Four of these hold the lid of a drone's electronics bay above the deck that carries the electronics; that makes 800 a year. They stand at (±42, ±42) mm from the centre. The deck is 3 mm thick and the lid 2.3 mm, with 47 mm between their facing sides. Both have 4.5 mm holes for M4 x 10 screws, put in from outside.

Two antenna masts stand on the lid, and a branch may push one with 50 N sideways, 202 mm above the deck. Signal leads pass close by, so keep within 12 mm across. The bay is damp at times, and the lid comes off for service.

The knock sets the load. 50 N at 202 mm is 10.1 N m, which two posts on one side take over the 84 mm between rows: 60 N of pull each. Sideways, each post takes a quarter of the push, 12.5 N over 47 mm, or 0.6 N m.

Drawn 6061 bar of 7.94 mm has a section modulus of 46 mm³ at its tapped ends, so it bends at about 13 MPa. The bar needs no turning outside. It is sawn to 47 mm, chamfered 0.4 mm and tapped M4 at both ends, then anodised against the damp.

The threads are 11 mm deep. An M4 x 10 screw reaches in 7 mm through the deck and 7.7 mm through the lid, so neither touches bottom. The tapping drills go 13.1 mm deep and leave over 20 mm of solid bar between them. At 7.94 mm across, the post stays 2 mm a side inside its room.

CAD program (CadQuery, mm):

```python
"""Lid post."""

import cadquery as cq

PITCH = {3: 0.5, 4: 0.7, 5: 0.8, 6: 1, 8: 1.25, 12: 1.75}
SPACER_D = 7.938
SPACER_TAP = 11
LID_POST_L = 47


def drilled(body, face, d, depth):
    """A hole on the axis that runs into the body from an end face."""
    return body.faces(face).workplane(origin=(0, 0, 0)).hole(d, depth)


def tapped(body, face, d, depth):
    """A blind coarse thread that runs in from an end face, drilled three pitches deeper."""
    body = drilled(body, face, d, depth)
    return drilled(body, face, core_d(d), depth + 3 * PITCH[d])


def core_d(d):
    return round(d - PITCH[d] + 0.01, 1)


d = SPACER_D
length = LID_POST_L
thread_d = 4
depth = SPACER_TAP

rod = cq.Workplane("XY").circle(d / 2).extrude(length).faces("<Z or >Z").edges().chamfer(0.4)
for end in (">Z", "<Z"):
    rod = tapped(rod, end, thread_d, depth)

result = rod
```
